The housing of a slim brushless motor must hold its stator, 62 mm across and 200 mm long, against 28 Nm at up to 100 °C, and lead its heat away. Counted from the front end, the stator starts at 6 mm; spigots of 62.02 mm enter 5.7 mm at the front and 9 mm at the rear, where the next piece butts at 231 mm, and each has a 3 mm clocking pin on top, 2.5 mm from the tube's end. A 22.2 mm cable tube runs parallel, 44.5 mm above the axis. Yearly number: 300.

The cable tube's underside is 33.4 mm from the axis, so the outside is held to 66 mm. About 2 mm of wall is left, too little for set screws or keys in the stator. A shrink fit needs no extra room and gives full contact for the heat.

The tube is turned from 6061-T6. The seat is 61.92 mm, 0.08 under the stator. At 100 °C aluminium outgrows steel by (23 − 12) × 10⁻⁶ × 80 K × 62 = 0.055 mm, so about 0.025 mm of grip remains. I estimate that this still holds some 280 Nm, ten times the need. That is at the nominal sizes: an ordinary H7 bore may come out 0.03 mm larger, and the hot stator would then be loose. So each seat must be bored 0.08 mm under its own measured stator, within 0.01 mm; at least 0.015 mm of grip and some 170 Nm then remain.

Both ends are bored 62.1 mm for the spigots. This also lets the stator enter freely before it reaches its seat. A 3.2 mm slot at each end fits over the clocking pin.

CAD program (OpenSCAD, mm):

```openscad
// Motor tube.

$fn = 192;

MOTOR_X = 326;
MOTOR_END = 557;
SHRINK = 0.08;  // steel in aluminium, joined hot
LEAD = 0.5;  // chamfers on the outside edges
BORE_LEAD = 0.3;  // chamfers on the inside edges

MOTOR_D = 66;
STATOR_X = 332;
STATOR_END = 532;
STATOR_D = 62;
TUBE_PILOT_D = 62.1;
KEY_SLOT_W = 3.175;
KEY_SLOT_PLAY = 0.2;
KEY_PIN_XS = [MOTOR_X + 2.5, MOTOR_END - 2.5];
STATOR_SEAT = STATOR_D - SHRINK;

// The half section of the tube, with y in stations.
module half_section() {
    polygon([
        [TUBE_PILOT_D / 2 + BORE_LEAD, MOTOR_X],
        [MOTOR_D / 2 - LEAD, MOTOR_X],
        [MOTOR_D / 2, MOTOR_X + LEAD],
        [MOTOR_D / 2, MOTOR_END - LEAD],
        [MOTOR_D / 2 - LEAD, MOTOR_END],
        [TUBE_PILOT_D / 2 + BORE_LEAD, MOTOR_END],
        [TUBE_PILOT_D / 2, MOTOR_END - BORE_LEAD],
        [TUBE_PILOT_D / 2, STATOR_END + 2],
        [STATOR_SEAT / 2, STATOR_END],
        [STATOR_SEAT / 2, STATOR_X + 1],
        [TUBE_PILOT_D / 2, STATOR_X],
        [TUBE_PILOT_D / 2, MOTOR_X + BORE_LEAD]
    ]);
}

// A round-ended slot through the +y wall, open at the end of the tube.
module key_slot(end, pin) {
    reach = abs(pin - end) + KEY_SLOT_PLAY;
    hull()
        for (side = [-1, 1])
            translate([0, 0, end + side * reach])
                rotate([-90, 0, 0])
                    cylinder(d = KEY_SLOT_W, h = MOTOR_D);
}

translate([0, 0, -MOTOR_X])
    difference() {
        rotate_extrude() half_section();
        key_slot(MOTOR_X, KEY_PIN_XS[0]);
        key_slot(MOTOR_END, KEY_PIN_XS[1]);
    }
```
